A robot's tool axis is driven round a corner by two equal mitre gears. We want one shaft that serves on both sides of the corner.

Distances run outward from the point where the axes cross. The gear has an 8 mm bore from 9.5 to 23 mm, and a set screw at 18. Two 8 × 19 × 6 ball bearings lie at 23 to 29 and 40 to 46; their inner rings are 11.5 mm across and must be a light press fit. On the pulley's side an 8 × 16 × 7 lip seal runs on the shaft between them, at 31 to 38 mm, and keeps the gears' grease in.

What follows starts at 50.5 mm, also with an 8 mm bore. On one side it is a pulley about 20 mm long, with two set screws at 54.3, a quarter turn apart. On the other it is a reducer's input hub, 20.5 mm long, to be held by a screw and washer from the end. From 52 mm on, the hub's bore has a flat, 3.52 mm from the axis. Torque peaks at 0.96 N m, at about 5,000 rpm. Two an arm, 2,000 a year.

One shaft for two places means that its outer end must suit both set screws and an end screw. It has a flat for one set screw, while the other bears on the round, and an M4 thread, 9.5 mm deep, for the end screw. The flat runs from 51.5 mm to the end, so that the flat in the hub's bore passes over it.

A collar 10.5 mm across fills the space from 46 to 50.5 mm. It locates the outer bearing, and the reducer's hub is clamped against it. With 5.5 kN from a class 12.9 M4, friction of 0.12 at 4.6 mm mean radius holds 3 N m, three times the peak. The shaft ends at 70.5 mm, 0.5 short of the hub, so the washer presses on the hub alone.

The shaft is turned from 42CrMo4 and hardened to 34 HRC, so that set screws bruise it less. That is too soft for the seal's lip, which needs 45 HRC or more, so the journal must be induction-hardened to 50 HRC from 30 to 39 mm before it is ground. It is ground to k5, 8.001 to 8.007 mm, for the light press fit; the program's 8.008 mm shows the mean overlap on a bore drawn at 8 mm. A second flat, at the inner end, takes the gear's screw.

CAD program (build123d, mm):

```python
"""Gear shaft."""

import math
from collections import namedtuple
from build123d import *

LIGHT_GRIP = 0.008
PITCH = {3: 0.5, 4: 0.7, 5: 0.8, 6: 1, 8: 1.25, 10: 1.5, 20: 2.5}
MIDDLE = [(0, 0)]
CUT = Mode.SUBTRACT


def xy(z, x=0, y=0):
    return Plane((x, y, z), (1, 0, 0), (0, 0, 1))


def yz(x, y=0, z=0):
    return Plane((x, y, z), (0, 1, 0), (1, 0, 0))


def oblong(u0, u1, v0, v1, radius=0):
    return [(u0, v0, radius), (u1, v0, radius), (u1, v1, radius), (u0, v1, radius)]


def outline(corners):
    """A sketch through corners (u, v) or (u, v, radius)."""
    if not isinstance(corners, list):
        return corners
    points = [c[:2] for c in corners]
    turn = sum(a[0] * b[1] - b[0] * a[1] for a, b in zip(points, points[1:] + points[:1]))
    with BuildSketch() as sketch:
        Polygon(*points[::1 if turn > 0 else -1], align=None)
        for u, v, radius in (c for c in corners if len(c) > 2 and c[2]):
            fillet(sketch.vertices().sort_by_distance((u, v, 0))[0], radius)
    return sketch.sketch


def stadium(u0, u1, width):
    with BuildSketch() as sketch:
        with Locations(((u0 + u1) / 2, 0)):
            SlotCenterToCenter(u1 - u0, width)
    return sketch.sketch


def prism(plane, corners, height, draft=0, edge=0, mode=Mode.ADD):
    """Extrudes an outline from a plane, with draft and a rounded far edge."""
    way = plane.z_dir * math.copysign(1, height)
    face = plane * outline(corners).face()
    with BuildPart() as body:
        extrude(face if face.normal_at().dot(way) > 0 else -face, abs(height), taper=draft)
        if edge:
            fillet(body.faces().sort_by(Axis(plane.origin, way))[-1].edges(), edge)
    add(body.part, mode=mode)


def turned(profile, plane=Plane.XY, mode=Mode.ADD, arc=360):
    """Revolves corners (radius, height) about a plane's normal."""
    section = Plane(plane.origin, plane.x_dir, -plane.y_dir) * outline(profile).face()
    revolve(section, Axis(plane.origin, plane.z_dir), arc, mode=mode)


Feature = namedtuple("Feature", "kind points way d depth pitch lead")


def feature(kind, plane, spots, d, depth, side=1, pitch=0, lead=0):
    return Feature(kind, [plane.from_local_coords((u, v, 0)) for u, v in spots], plane.z_dir * side, d, depth, pitch, lead)


def tapped(plane, spots, size, depth, side=1, pitch=0, through=False):
    return feature("tap through" if through else "tap", plane, spots, size, depth, side, pitch or PITCH[size])


def cutter(f):
    """What one hole of a feature takes away, below z = 0."""
    r, floor = f.d / 2, -f.depth
    profile = [(0, 0), (r + f.lead, 0), (r, -f.lead)] if f.lead else [(0, 0), (r, 0)]
    profile += [(r, floor)]
    if f.kind == "tap":  # the tap drill runs on for three pitches
        core = r - f.pitch / 2
        profile += [(core, floor), (core, floor - 3 * f.pitch)]
        floor -= 3 * f.pitch + core * math.tan(math.radians(20))
    if f.kind == "ream":  # the drill runs on past the reamer
        profile += [(r - 0.1, floor), (r - 0.1, floor - 0.6)]
        floor -= 0.6 + (r - 0.1) * math.tan(math.radians(20))
    with BuildPart() as tool:
        turned(profile + [(0, floor)])
    return tool.part


def over(f, lift=0, frame=Location()):
    """The places of the screws of a feature, with their heads lift above it."""
    return [frame * Plane(p + f.way * lift, z_dir=f.way).location for p in f.points]


def machine(features):
    for f in features.values():
        if f.kind == "slot":
            start, end = f.points
            prism(Plane(start, end - start, f.way), stadium(0, (end - start).length, f.d), -f.depth, mode=CUT)
        else:
            tool = cutter(f)
            add([place * tool for place in over(f)], mode=CUT)


SMALL_SHAFT = (8, 24.5)
FLAT_R = 3.5
PULLEY_Z = 4.5
SIDE_X = 46
SLEEVE_OUT = 46
GEAR_BEARING = (8, 19, 6)
GEAR_FRONT = 9.5
GEAR_SCREW_Z = 18
SHAFT_END, COLLAR_END = SIDE_X + SMALL_SHAFT[1], SIDE_X + PULLEY_Z
JOURNAL_R = (GEAR_BEARING[0] + LIGHT_GRIP) / 2
GEAR_SHAFT = [(3.6, GEAR_FRONT), (JOURNAL_R, GEAR_FRONT + 0.4), (JOURNAL_R, SLEEVE_OUT), (5.25, SLEEVE_OUT), (5.25, COLLAR_END),
              (4, COLLAR_END), (4, SHAFT_END - 0.4), (3.6, SHAFT_END)]
SHAFT_FLATS = [(GEAR_FRONT, GEAR_SCREW_Z + 3.5), (COLLAR_END + 1, SHAFT_END)]
GEAR_SHAFT_CUTS = {"generator screw": tapped(xy(SHAFT_END), MIDDLE, 4, 9.5)}

with BuildPart() as shaft:
    turned([(0, GEAR_FRONT), *GEAR_SHAFT, (0, SHAFT_END)])
    for start, end in SHAFT_FLATS:
        prism(yz(FLAT_R), oblong(-4, 4, start, end), 1, mode=CUT)
    machine(GEAR_SHAFT_CUTS)

result = shaft.part
```
